This is the insulating shell of a 500 V fuse link: it holds quartz sand round two melting strips, takes the sudden heat and pressure of their arcs, and afterwards keeps the live ends apart with at least 14 mm of creepage. From its centre, with y to the rear, flat end plates of 51 x 57 mm sit on 0.5 mm gaskets with their inner faces at z = ±31, each held by four 3.5 x 16 tapping screws at x = ±20.5, y = ±23.5; the conductors fill x = ±6.8, y = -10.3 to 16.3 and want about 4 mm of sand beside the strips, while 6 mm round fittings at y = -16.5 reach up to 5.4 mm in from the ends, with a live wire and its 7 mm wide strap in the sand between them. A red stem 1.7 mm thick slides at y = -25, sweeps x = ±4.8 and must be seen from the front at mid-height; room is 60 x 61 mm, mass at most 400 g, and 200,000 are needed a year.

Arc heat and insulation after the event call for a ceramic. Steatite gives about 342 g; alumina would pass 400 g. It is dry-pressed along its length, fired, and ground at both ends to 61 mm, which leaves room for the gaskets.

The outline is 53 x 59 mm with 6 mm corners. The screw holes share the corners' centres, so each has at least 4.5 mm of wall below its countersink. They are 3 mm, so that only the thread's crests bite, and a countersink leads the screw in.

The 30 x 38 mm cavity has 14.5 mm corner radii to spread the pressure's stress. A separate channel of 11.5 x 2.6 mm keeps the stem out of the sand, behind a 5.2 mm wall. Recesses 7 mm across and 7 mm deep clear the end fittings and thin that wall to 3.7 mm there. The 4.5 mm window crosses the pressing direction, so it is drilled before firing.

CAD program (build123d, mm):

```python
"""Body. Steatite body, alike at both ends; stock is what the grinder takes off each."""

from build123d import *

LUG_SPAN = 62
BODY_W, BODY_D, BODY_R, BODY_CHAMFER = 53, 59, 6, 0.6
WINDOW_D = 4.5
CAVITY_W, CAVITY_FRONT, CAVITY_REAR, CAVITY_R = 30, -18.5, 19.5, 14.5
CHANNEL_W, CHANNEL_D = 11.5, 2.6
SCALLOP_D, SCALLOP_H = 7, 7  # room for the round fitting at either end
GASKET_T = 0.5
BODY_H = LUG_SPAN - 2 * GASKET_T
PORT_Y = -16.5
STEM_Y = -25
SCREW_X, SCREW_Y = 20.5, 23.5
PILOT_D = 3
PILOT_SINK = 4.2
SCREWS = [(i * SCREW_X, j * SCREW_Y) for i in (-1, 1) for j in (-1, 1)]
stock = 0

end = BODY_H / 2 + stock
with BuildPart() as body:
    with BuildSketch():
        RectangleRounded(BODY_W, BODY_D, BODY_R)
    extrude(amount=end)
    chamfer(body.edges().group_by(Axis.Z)[-1], BODY_CHAMFER + stock)
    with BuildSketch():
        with Locations((0, (CAVITY_FRONT + CAVITY_REAR) / 2)):
            RectangleRounded(CAVITY_W, CAVITY_REAR - CAVITY_FRONT, CAVITY_R)
        with Locations((0, STEM_Y)):
            SlotOverall(CHANNEL_W, CHANNEL_D)
    extrude(amount=end, mode=Mode.SUBTRACT)
    with Locations((0, PORT_Y, end)):
        Hole(SCALLOP_D / 2, SCALLOP_H + stock)
    with Locations([(x, y, end) for x, y in SCREWS]):
        CounterSinkHole(PILOT_D / 2, PILOT_SINK / 2 + stock, counter_sink_angle=90)
    mirror(about=Plane.XY)
    with BuildSketch(Plane.XZ.offset(-STEM_Y)):
        Circle(WINDOW_D / 2)
    extrude(amount=BODY_D / 2, mode=Mode.SUBTRACT)

result = body.part
```
